The front caster of a floor robot swivels on an upright stem.

- Heights are from the floor.
- Below, the stem is held in a plastic fork with a 3.94 mm bore from height 19 to 27.5.
- Above, it turns in a plastic socket from height 28 to 37. The bore is 4.15 mm at the top and 4.34 mm at its mouth.
- A bought E-clip for a 3.2 mm groove, 0.6 mm thick, rests on the socket's top and keeps the caster from falling out when the robot is lifted.
- Worst load: 30 N sideways on the fork at height 4, when both wheels push it against an edge.
- Damp floors; the stem must turn freely for years.
- 500,000 a year.

The two bores call for a 4 mm stem, and the sideways push tests it. At the socket's mouth the lever is 24 mm, so the stem bends with 30 × 24 = 720 N·mm. A 4 mm pin has a section modulus of 6.3 mm³, which gives 115 MPa, well within cold-worked C10C.

The stem is headed from wire, with a rolled groove and knurl, and zinc plated by 8 µm and passivated against damp; the drawn sizes include the zinc. One 4 mm diameter serves both ends, and turns in the socket with at least 0.15 mm of clearance. Smooth, it would press into the fork by only 0.06 mm, which the scatter of the moulded bore and the creep of the plastic can use up. So it has a straight knurl of 24 ridges from height 20 to 27, 4.1 mm across its crests, which press into the fork by 0.16 mm. The knurl's roots are 3.9 mm across, with a section modulus of 5.8 mm³; at its upper end the sideways push gives them 30 × 23 / 5.8 = 119 MPa, which the steel bears as well.

The groove is 3.2 mm across and 0.65 mm wide. It starts at height 37.1, just 0.1 mm above the socket, so the caster hardly drops when lifted. No bending reaches it and the caster is light, so the thinner section does no harm there. Above the groove 1.75 mm of stem remains to back the clip. Both ends are bevelled for assembly.

CAD program (build123d, mm):

```python
"""Caster stem."""

from build123d import *

CASTER_TOP = 37
KNURL_Z, KNURL_R, KNURL_RIDGES = (20, 27), (1.95, 2.05), 24  # its ends, its roots and crests; it grips the fork


def outline(*points):
    """A polygon; a third number rounds that corner."""
    with BuildSketch() as sketch:
        Polygon(*[p[:2] for p in points], align=None)
        for x, y, r in (p for p in points if len(p) == 3):
            fillet(sketch.vertices().sort_by_distance((x, y, 0))[0], r)
    return sketch.sketch


def turned(*profile, at=(0, 0)):
    """A solid of revolution about z from its (radius, height) profile."""
    face = outline(*profile).face().moved(Rot(90, 0, 0))
    return Solid.revolve(face, 360, Axis.Z).moved(Rot(0, 0, 90)).moved(Pos(*at))


# The knurl fills the waist of 1.9
STEM = [(0, 19), (1.7, 19), (2, 19.5), (2, KNURL_Z[0]), (1.9, KNURL_Z[0]), (1.9, KNURL_Z[1]), (2, KNURL_Z[1]), (2, CASTER_TOP + 0.1), (1.6, CASTER_TOP + 0.1), (1.6, CASTER_TOP + 0.75), (2, CASTER_TOP + 0.75), (2, CASTER_TOP + 2.2),
        (1.7, CASTER_TOP + 2.5), (0, CASTER_TOP + 2.5)]

def knurl():
    """Straight ridges; rolling raises their crests as far as it sinks their roots."""
    points = [tuple(Vector(KNURL_R[k % 2], 0).rotate(Axis.Z, 180 / KNURL_RIDGES * k))[:2] for k in range(2 * KNURL_RIDGES)]
    return Solid.extrude(outline(*points).face().moved(Pos(0, 0, KNURL_Z[0])), (0, 0, KNURL_Z[1] - KNURL_Z[0]))


with BuildPart() as stem:
    add(turned(*STEM))
    add(knurl())

result = stem.part
```
